A range sensor needs a perch across the front of a small indoor robot. Datum: the middle of the robot's width, at the height and midway between the mounting screws.

- The perch fastens between two upright plates whose inner faces are 304.8 mm apart. Each has two M4 screws, 12.7 mm ahead of and behind the datum. The plates reach 22 mm above the screws.
- The bumper's legs, 25 mm high and centred on the screws, lie against its inside and share the screws. The bumper will be drawn to suit.
- The sensor needs a level face at least 90 mm above the screws, with four 2.5 mm holes in a 40 mm square.
- Motors lie across the robot behind it, their fronts 31 mm behind the datum. Their plugs and leads must stay reachable from the front.

People will lean a palm on it: 100 N down in the middle, with no lasting bend. One is needed a year.

One strip of sheet bent down at both ends does the whole job: the top holds the sensor, the legs reach the screws, and the open front leaves the motors' leads in reach. It is laser-cut from 5052-H32, which bends without cracking, and takes two bends of 3 mm inner radius.

At 50.8 mm wide, it takes the 40 mm hole square and stays 5.6 mm clear of the motors. The legs are 119 mm high, which puts the top 106.5 mm above the screws and ends the legs level with the bumper's lower edge.

Thickness follows from the palm. As a frame with fixed feet, the arch has about 4.4 N·m at mid-span. With 2 mm sheet the section modulus is 33.9 mm³ and the stress 130 MPa, under the yield of 193. With 1.6 mm it would be about 200 MPa, past yield.

CAD program (FreeCAD, mm):

```python
"""Front cover. z = 0 is its top face, 106.5 above the brief's datum; x is forward, y across the robot."""

import math

import FreeCAD as App
import Part
from FreeCAD import Vector

RAIL = 25.4
HALF = RAIL / 2
M4_HOLE = 4.5
CROSS_L = 254
INNER_Y = CROSS_L / 2
OUTER_Y = INNER_Y + RAIL
COVER_X, COVER_W, COVER_H = 325, 50.8, 119
COVER_T, COVER_BEND = 2, 3
SENSOR_GRID, SENSOR_HOLE = 40, 2.5
BUMPER_H = 25
COVER_SCREWS_X = (COVER_X - HALF, COVER_X + HALF)
SHEET_CORNER = 2  # the free corners of the legs
Y = Vector(0, 1, 0)


def channel(width, height, thickness, radius):
    """The section of a bent U across y, with its back on z = 0 and its legs hanging down."""
    outer, inner = width / 2, width / 2 - thickness
    edges = []
    # out along the outer face from -y to +y, then back along the inner face
    for side, y, next_y, top, r in ((-1, outer, inner, 0, radius + thickness),
                                    (1, inner, outer, -thickness, radius)):
        mid = r * (1 - math.sqrt(0.5))
        p = [Vector(0, side * y, -height),
             Vector(0, side * y, top - r),
             Vector(0, side * (y - mid), top - mid),
             Vector(0, side * (y - r), top),
             Vector(0, -side * (y - r), top),
             Vector(0, -side * (y - mid), top - mid),
             Vector(0, -side * y, top - r),
             Vector(0, -side * y, -height),
             Vector(0, -side * next_y, -height)]
        edges += [Part.LineSegment(p[0], p[1]).toShape(),
                  Part.Arc(p[1], p[2], p[3]).toShape(),
                  Part.LineSegment(p[3], p[4]).toShape(),
                  Part.Arc(p[4], p[5], p[6]).toShape(),
                  Part.LineSegment(p[6], p[7]).toShape(),
                  Part.LineSegment(p[7], p[8]).toShape()]
    return Part.Face(Part.Wire(edges))


section = channel(2 * OUTER_Y, COVER_H, COVER_T, COVER_BEND)
cover = section.translated(Vector(-COVER_W / 2, 0, 0)).extrude(Vector(COVER_W, 0, 0))

corners = [e for e in cover.Edges
           if abs(e.CenterOfMass.z + COVER_H) < 0.01
           and abs(abs(e.CenterOfMass.x) - COVER_W / 2) < 0.01]
cover = cover.makeFillet(SHEET_CORNER, corners)

holes = [Part.makeCylinder(SENSOR_HOLE / 2, 3 * COVER_T, Vector(x, y, -2 * COVER_T))
         for x in (-SENSOR_GRID / 2, SENSOR_GRID / 2)
         for y in (-SENSOR_GRID / 2, SENSOR_GRID / 2)]
holes += [Part.makeCylinder(M4_HOLE / 2, 2 * OUTER_Y + 2,
                            Vector(x - COVER_X, -OUTER_Y - 1, BUMPER_H / 2 - COVER_H), Y)
          for x in COVER_SCREWS_X]
cover = cover.cut(holes)

result = cover
Part.show(result)
```
